Behind a servo motor's stator, one piece carries brake, rear bearing and resolver. z in mm from the housing's end face, rearward negative; y up.

- Housing: bore 74; M3 threads at (±36.5, ±20.3).
- Brake: 66 across, 67 ahead of -6, cut flat on top at y 28 or lower to let the wires pass, back at -22 with a 2 mm chamfer; M3 threads on a 58 circle at 28, 152, 270 degrees; 4.5 N m.
- Bearing: 32 x 9, rear face -31.5, sliding, 96 N; spring washer behind, 1.6 high.
- Resolver: 37 across, front -34.5; three M2.5 cleats at -41 on a 43.6 circle, 0, 120, 240 degrees.
- Cap: joint -21, bore 70, M2.5 at (±24.3, 33.5), (±20.3, -36.3). It must lever off.
- Cable cover: on y = 40, M2.5 at z -13, x ±10.2. Its rubber seal fills 16 wide, z -18.5 to -3.5, 1.5 deep; the seal's collar 13.2 wide, z -16.5 to -5.
- Wires from both sides rise into the collar; one M3 earth screw.
- IP65. 8,000 yearly.

Three round neighbours must share the housing's axis. Front spigot, brake pilot and bearing seat are therefore turned in one chucking, on a die casting in A380.

A 4 mm floor carries the brake's screws. Behind it stands a 43 mm boss, with the bearing bored from the front and the resolver from the rear. A 1.4 mm web between them backs the spring washer. Three lobes on the boss give the cleat screws their metal.

Both spigots have a groove whose floor lies 1.25 from the mating bore, which squeezes a 1.5 mm O-ring by a sixth.

The housing's screws lie close to the round body. They hold 3 mm ears in side pockets 13.5 long, so an M3 x 8 goes in from the side. Two die slides form these pockets.

The top block is milled for the cable seal and opens into the brake room. A 16 x 4.4 slot through the floor brings the resolver's and earth wires forward. Two notches under the foot take a lever for the cap.

CAD program (build123d, mm):

```python
"""Rear bracket, from the housing's end face; only the stations named ..._Z count from the housing's flange face, 102 ahead."""

import math
from build123d import *

FRAME = 80
HOUSING_L = 102
RIB_W = 47
RIB_R = 1.5
LEAD_IN = 0.5
EDGE = 0.3  # broken edges of turned rings
CORE_DRAFT = 1.5
STATOR_D = 74  # seat JS7
BRACKET_L = 21
BRACKET_D = 79.2
BRACKET_DRAFT = 0.75
PAD_W = 32
BLOCK_W = 55
EAR_T = 3
EAR_SCREW = (36.5, 20.3)
POCKET_R = 3.8
POCKET_L = 13.5
CAP_SCREWS = [(side * x, y) for x, y in ((24.3, 33.5), (20.3, -36.3)) for side in (-1, 1)]
SPIGOT_L = 5
SPIGOT_PLAY = 0.04
GLAND = (1.25, 2.1)  # depth under the bore, width
BRACKET_BORE = 68
BRAKE_PILOT = 5
FLOOR = 22  # from the joint face
REAR_BEARING = (15, 32, 9, 4.76)  # 6002
REAR_BEARING_Z = -133.5
WAVE = (31.6, 26.4, 0.4, 1.6)  # outside, bore, sheet, working height
REAR_BOSS_D = 43
REAR_BOSS_END = 41
WEB_BORE = 26
WINDOW = (16, 4.4, 29.4)  # way for the wires: length, width, height above the axis
PRY_NOTCH = (6, 2.4, 1.5, 10)  # two under the foot, to lever the cap off: width, height, depth, to each side
CORNER_CORES = [(side * x, y, d) for x, y, d in ((19.2, 35.6, 5.2), (16.2, -36.5, 4.2)) for side in (-1, 1)]  # in block and foot
CORNER_DEPTH = 17
EARTH_AT = (28, 45)  # radius, angle
EARTH_BOSS = (7, 4)
BRAKE_D = 66
BRAKE_CHAMFER = 2  # at its back: leaves the bracket a wall under the O-ring
BRAKE_CIRCLE = 58
BRAKE_SCREWS = (28, 152, 270)  # uneven, so that all flats lie at the top
RESOLVER_D = 37
RESOLVER_Z = -136.5
CLEAT_CIRCLE = 43.6
CLEAT_ANGLES = (0, 120, 240)
LOBE_W = 8.6
CAP_BORE = 70
COVER_Z = -115
COVER_SCREW = 10.2
CHAMBER = (-2.5, 7, 11.2)  # from, to, width
CHAMBER_DEPTH = 8
GROMMET = (-5.5, 9.5, 16)  # from, to, width
GROMMET_COLLAR = (1, 6.8)  # lines the chamber, and keeps the wires off its edge: wall, depth
GROMMET_SEAT = 1.5
CUTTER_R = 2.2
M3 = (3, 8, 5.6, 2.4, 3.4)  # ISO 7045
M25 = (2.5, 8, 5, 2.1, 2.9)  # ISO 7045
THREAD_DEPTH = 6.8
COVER_THREAD = 5.4


def tan(angle):
    return math.tan(math.radians(angle))


def polar(radius, angle):
    return radius * math.cos(math.radians(angle)), radius * math.sin(math.radians(angle))


def corners(x, y):
    return [(i * x, j * y) for i in (-1, 1) for j in (-1, 1)]


def profile(points, radius=0, rounded=()):
    """Half the section of a turned shape; the corners whose numbers are listed are rounded."""
    with BuildSketch(Plane.XZ) as half:
        with BuildLine():
            Polyline(*[(d / 2, z) for d, z in points], close=True)
        make_face()
        if rounded:
            fillet([half.vertices().sort_by_distance((points[k][0] / 2, points[k][1], 0))[0] for k in rounded], radius)
    return half.sketch


def ring(bore, outside, length, edge=0):
    """The section of a plain ring that stands on z = 0, with broken edges."""
    with BuildSketch(Plane.XZ) as half:
        with Locations((bore / 2, 0)):
            Rectangle((outside - bore) / 2, length, align=Align.MIN)
        if edge:
            chamfer(half.vertices(), edge)
    return half.sketch


def spigot(bore, root, way):
    """A spigot from its root to its tip, and the middle of its O-ring's groove."""
    d = bore - SPIGOT_PLAY
    return [(d, root), (d, root + way * (SPIGOT_L - LEAD_IN)), (d - 2 * LEAD_IN, root + way * SPIGOT_L)], root + way * SPIGOT_L / 2


FRONT_SPIGOT, FRONT_GLAND = spigot(STATOR_D, 0, 1)
REAR_SPIGOT, REAR_GLAND = spigot(CAP_BORE, -BRACKET_L, -1)
WAVE_SEAT = REAR_BEARING_Z - WAVE[3] + HOUSING_L
BRAKE_ROOM = [(BRACKET_BORE + LEAD_IN, SPIGOT_L), (BRACKET_BORE, SPIGOT_L - LEAD_IN), (BRACKET_BORE, BRAKE_PILOT + 1 - FLOOR), (BRAKE_D + 0.1, BRAKE_PILOT - FLOOR),
              (BRAKE_D + 0.1, BRAKE_CHAMFER - EDGE - FLOOR), (BRAKE_D + 0.1 - 2 * (BRAKE_CHAMFER - EDGE), -FLOOR),
              (REAR_BEARING[1] + 2 * LEAD_IN, -FLOOR), (REAR_BEARING[1], -FLOOR - LEAD_IN), (REAR_BEARING[1], WAVE_SEAT), (WEB_BORE, WAVE_SEAT)]
RESOLVER_BORE = [(RESOLVER_D + 0.04 + 2 * LEAD_IN, -REAR_BOSS_END), (RESOLVER_D + 0.04, LEAD_IN - REAR_BOSS_END), (RESOLVER_D + 0.04, RESOLVER_Z + HOUSING_L), (WEB_BORE, RESOLVER_Z + HOUSING_L)]
BACK = -BRACKET_L - SPIGOT_L
FLOOR_T = -BACK - FLOOR
COVER_AT = COVER_Z + HOUSING_L
TOP = Plane((0, FRAME / 2, COVER_AT), x_dir=(0, 0, 1), z_dir=(0, 1, 0))  # the cover's seat


def screw_pockets(reach):
    """Room for the heads of the four ear screws, out to reach."""
    x, y = EAR_SCREW[0] - POCKET_R, EAR_SCREW[1] - POCKET_R
    with BuildSketch(Plane.XY.offset(-EAR_T)) as pockets:
        with Locations(*corners((x + reach) / 2, y + 2 * POCKET_R)):
            RectangleRounded(reach - x, 4 * POCKET_R, POCKET_R)
    return pockets.sketch


def bracket_body(stock=0):
    """The outside of the bracket, still solid; stock stands on both joint faces, the cable block and the boss."""
    joint = Plane.XY.offset(stock)
    with BuildPart() as body:
        with BuildSketch(joint):
            Circle(BRACKET_D / 2)
        extrude(amount=-BRACKET_L - 2 * stock, taper=BRACKET_DRAFT)
        for width, height, middle, radius in ((FRAME, PAD_W, 0, 1), (RIB_W, FRAME / 2, -FRAME / 4, RIB_R), (BLOCK_W, FRAME / 2 + 1.4, FRAME / 4, 0.3)):
            with BuildSketch(joint):
                with Locations((0, middle)):
                    RectangleRounded(width, height, radius)
            extrude(amount=-BRACKET_L - 2 * stock, taper=BRACKET_DRAFT)
        if not stock:
            split(bisect_by=TOP, keep=Keep.BOTTOM)
        with BuildSketch(joint):
            RectangleRounded(FRAME, RIB_W, RIB_R)
        extrude(amount=-EAR_T - stock, taper=BRACKET_DRAFT)
        extrude(screw_pockets(FRAME), amount=-POCKET_L, mode=Mode.SUBTRACT)
        with BuildSketch(joint):
            for x, y, d in CORNER_CORES:
                with Locations((x, y)):
                    Circle(d / 2)
        extrude(amount=-CORNER_DEPTH - stock, taper=2.5, mode=Mode.SUBTRACT)
        width, height, depth, side = PRY_NOTCH
        with BuildSketch(Plane.XY.offset(-BRACKET_L - stock)):
            with Locations((-side, -FRAME / 2), (side, -FRAME / 2)):
                RectangleRounded(width + 2 * stock * tan(5), 2 * height + 2 * stock * tan(5), 1)
        extrude(amount=depth + stock, taper=5, mode=Mode.SUBTRACT)
        revolve(profile([(0, -BRACKET_L), *REAR_SPIGOT, (0, BACK)]))
        with BuildSketch(Plane.XY.offset(BACK)):  # bearing and resolver boss
            Circle(REAR_BOSS_D / 2)
        extrude(amount=-REAR_BOSS_END - BACK - stock, taper=CORE_DRAFT)
        with BuildSketch(Plane.XY.offset(BACK)):  # a lobe for each cleat
            with PolarLocations(CLEAT_CIRCLE / 2, len(CLEAT_ANGLES)):
                Circle(LOBE_W / 2)
        extrude(amount=-REAR_BOSS_END - BACK - stock, taper=CORE_DRAFT)
        with BuildSketch(Plane.XY.offset(BACK)):
            with PolarLocations(EARTH_AT[0] - 4, 1, EARTH_AT[1]):
                SlotCenterToCenter(8, EARTH_BOSS[0])
        extrude(amount=-EARTH_BOSS[1], taper=3)
    return body.part


def wire_window():
    with BuildSketch(Plane.XY.offset(BACK)) as window:
        with Locations((0, WINDOW[2])):
            SlotOverall(*WINDOW[:2])
    return window.sketch


def opening(plane, rear, front, width, wall=0):
    """A rounded rectangle along the motor, for the chamber or the grommet, grown by wall."""
    with BuildSketch(plane) as way:
        with Locations(((rear + front) / 2, 0)):
            RectangleRounded(front - rear + 2 * wall, width + 2 * wall, CUTTER_R + wall)
    return way.sketch


with BuildPart() as bracket:
    add(bracket_body())
    revolve(profile([(0, 0), *FRONT_SPIGOT, (0, SPIGOT_L)]))
    revolve(profile([(0, SPIGOT_L), *BRAKE_ROOM, *RESOLVER_BORE[::-1], (0, -REAR_BOSS_END)]), mode=Mode.SUBTRACT)
    for bore, z in ((STATOR_D, FRONT_GLAND), (CAP_BORE, REAR_GLAND)):
        revolve(Pos(Z=z - GLAND[1] / 2) * ring(bore - 2 * GLAND[0], bore + 1, GLAND[1]), mode=Mode.SUBTRACT)
    extrude(wire_window(), amount=FLOOR_T + BRAKE_CHAMFER, taper=3, mode=Mode.SUBTRACT)
    extrude(opening(TOP, *GROMMET), amount=-GROMMET_SEAT, mode=Mode.SUBTRACT)
    extrude(opening(TOP, *CHAMBER, GROMMET_COLLAR[0]), amount=-CHAMBER_DEPTH, mode=Mode.SUBTRACT)
    with Locations(TOP):
        with Locations((0, -COVER_SCREW), (0, COVER_SCREW)):
            Hole(M25[0] / 2, COVER_THREAD)
    with Locations(*corners(*EAR_SCREW)):
        Hole(M3[4] / 2, EAR_T)
    with Locations(*[(*polar(BRAKE_CIRCLE / 2, a), -FLOOR) for a in BRAKE_SCREWS]):
        Hole(M3[4] / 2, FLOOR_T)
    with Locations((*polar(*EARTH_AT), -FLOOR)):
        Hole(M3[0] / 2, FLOOR_T + EARTH_BOSS[1])
    with Locations(*[Location((x, y, -BRACKET_L), (180, 0, 0)) for x, y in CAP_SCREWS]):
        Hole(M25[0] / 2, THREAD_DEPTH)
    with Locations(Location((0, 0, -REAR_BOSS_END), (180, 0, 0))):
        with PolarLocations(CLEAT_CIRCLE / 2, 3):
            Hole(M25[0] / 2, THREAD_DEPTH)

result = bracket.part
```
